The side covers of a machine cabinet must come off without tools for service. Each cover is a bent sheet, 1,049 mm long and about 6 kg. I want it to hang on the edge of the cabinet floor and be held shut by two locks higher up. You design the part on the cover's inner face that does the hanging.

The floor's edge is an upright sheet, 2.5 mm thick and 1,040 mm long. Its outer face is 12.5 mm behind the cover's inner face. Measure heights from its top. The cover can be lifted by 15 mm, and it is tilted about 1.5° while it is hooked on or off. One of the machine's folding blades, when set wide, overhangs the cover by up to 31 mm and lies only 8 mm above it; that blade is then taken off first, by hand. Dry room, handled perhaps weekly. One per cover and two covers a machine make 300 a year.

A long strip spreads the 6 kg and keeps the cover straight, so I make it 900 mm long rather than use two short hooks. It is a Z-shaped section of 1.5 mm DC01 steel, laser-cut and bent, spot-welded to the cover and powder coated with it.

The ledge rests on top of the floor's edge. Behind the edge the strip turns down by 12 mm. That is less than the 15 mm by which the cover can rise, so it comes free. The turned-down leg stands 1.5 mm clear of the edge, which gives room for the tilt.

On the other side, a 25 mm flange stands up against the cover and takes the spot welds.

The part in FreeCAD (millimetres):

```python
"""Cover hook. Hangs the side cover on the floor pan's lip, the edge of the cabinet floor.

z = 0 is the ground, and the top of the floor's edge lies at z = 440. The cover is on the +y side.
"""

import math
import FreeCAD as App
import Part
from FreeCAD import Vector

HALF_W = 350
COVER_T = 1.5
FRAME_T = 2.5
FLOOR_Y = 336
FLOOR_LIP_Z = 440
HOOK_L, HOOK_LAP, HOOK_FLANGE = 900, 12, 25


def across_x(y, z):
    """A point of the section, at the hook's -x end."""
    return Vector(-HOOK_L / 2, y, z)


def line(a, b):
    return Part.LineSegment(across_x(*a), across_x(*b)).toShape()


def bend(center, r, start, end):
    """An arc about (y, z) between two angles in degrees, counted from +y toward +z."""
    angles = [math.radians(d) for d in (start, (start + end) / 2, end)]
    return Part.Arc(*[across_x(center[0] + r * math.cos(a), center[1] + r * math.sin(a)) for a in angles]).toShape()


inner, lip = HALF_W - COVER_T, FLOOR_Y - FRAME_T - COVER_T
bottom, top = FLOOR_LIP_Z - HOOK_LAP, FLOOR_LIP_Z + HOOK_FLANGE

# bends have an inside radius of COVER_T
r_in, r_out = COVER_T, 2 * COVER_T
y1, z1 = lip + r_in, FLOOR_LIP_Z - r_in
y2, z2 = inner - r_out, FLOOR_LIP_Z + r_out

section = Part.Wire([
    line((lip, bottom), (lip, z1)),
    bend((y1, z1), r_in, 180, 90),
    line((y1, FLOOR_LIP_Z), (y2, FLOOR_LIP_Z)),
    bend((y2, z2), r_out, 270, 360),
    line((inner, z2), (inner, top)),
    line((inner, top), (inner - COVER_T, top)),
    line((inner - COVER_T, top), (inner - COVER_T, z2)),
    bend((y2, z2), r_in, 360, 270),
    line((y2, FLOOR_LIP_Z + COVER_T), (y1, FLOOR_LIP_Z + COVER_T)),
    bend((y1, z1), r_out, 90, 180),
    line((lip - COVER_T, z1), (lip - COVER_T, bottom)),
    line((lip - COVER_T, bottom), (lip, bottom)),
])
hook = Part.Face(section).extrude(Vector(HOOK_L, 0, 0))

result = hook
Part.show(result)
```
